This plate closes the rear end of a welded machine base and ties down the pad that carries a column. Heights are from its lower edge, widths from the centreline.

- Side skirts stand against its ends at ±450.
- Two box rails, 80 wide and 60 high, butt on its front face from ±370 to ±450, at height 0 to 60.
- The column pad, 480 wide, has its underside at 167.
- Deck strips beside the pad have their undersides at 178.
- Sloping skins lie on it from ±281 at height 178 down to ±450 at 85.
- The overhung load pulls the pad upward with up to 25 kN, spread over its width; the rails hold the plate down.
- Workshop floor, dust and spatter.
- 100 a year.

The pull comes in at the middle and leaves at the rails, so the plate works as a deep beam on edge. I leave it whole, with no window. At mid-width the bending is 12.5 kN × (410 − 120) mm = 3.6 kN m. The plate, 8 thick and 167 deep under the pad, takes that at about 97 MPa even without the pad's help, well inside S235's 235 MPa.

The outline follows its neighbours: 900 wide at the bottom, upright ends to 85, then sloping in to 178. A notch 480 wide and 11 deep lets the pad sit down into the plate, so the weld runs along the pad's whole width.

It is one flat laser-cut piece without a bend or a drilled hole. The straight edges locate it against skirts and deck for welding.

The model, in FreeCAD:

```python
"""Base rear plate, drawn lying flat: y is the height from its lower edge, and its front face is at z = 8.

SKIRT_Z, DECK_Z and JOINT_Z are heights above the floor, which lies 44 below that edge.
"""

from math import atan2, tan
import FreeCAD as App
import Part
from FreeCAD import Vector

BASE_W = 912
SKIRT_Z, SKIRT_H, SKIN_T = 44, 82, 6
DECK_W = 546
DECK_Z = 232
DECK_T = 10
SLOPE_TOP = DECK_Z - 5.5  # where the slopes' undersides meet the deck's edge
SLOPE_DROP = SLOPE_TOP - SKIRT_Z - SKIRT_H
SIDE_RUN = (BASE_W - DECK_W) / 2
SIDE_FALL = atan2(SLOPE_DROP, SIDE_RUN)
BASE_INSIDE = BASE_W - 2 * SKIN_T
RIB_T = 8
PAD_W, PAD_T, PAD_PROUD = 480, 23, 2  # let into the deck under the column, and faced after welding
JOINT_Z = DECK_Z + PAD_PROUD


def both_sides(*half):
    """An outline from its right half."""
    return [*half, *[(-x, y) for x, y in reversed(half)]]


def under_the_skin():
    """The corners of the base's section under deck and slope, from the skirt's lower edge."""
    top = DECK_Z - DECK_T
    return (BASE_INSIDE / 2, SKIRT_H + SKIN_T * tan(SIDE_FALL)), (DECK_W / 2 + (SLOPE_TOP - top) / tan(SIDE_FALL), top - SKIRT_Z)


outline = [Vector(x, y, 0) for x, y in both_sides((BASE_INSIDE / 2, 0), *under_the_skin())]
plate = Part.Face(Part.makePolygon(outline + outline[:1])).extrude(Vector(0, 0, RIB_T))
pad = Part.makeBox(PAD_W, PAD_T, RIB_T, Vector(-PAD_W / 2, JOINT_Z - PAD_T - SKIRT_Z, 0))

result = plate.cut(pad)
Part.show(result)
```
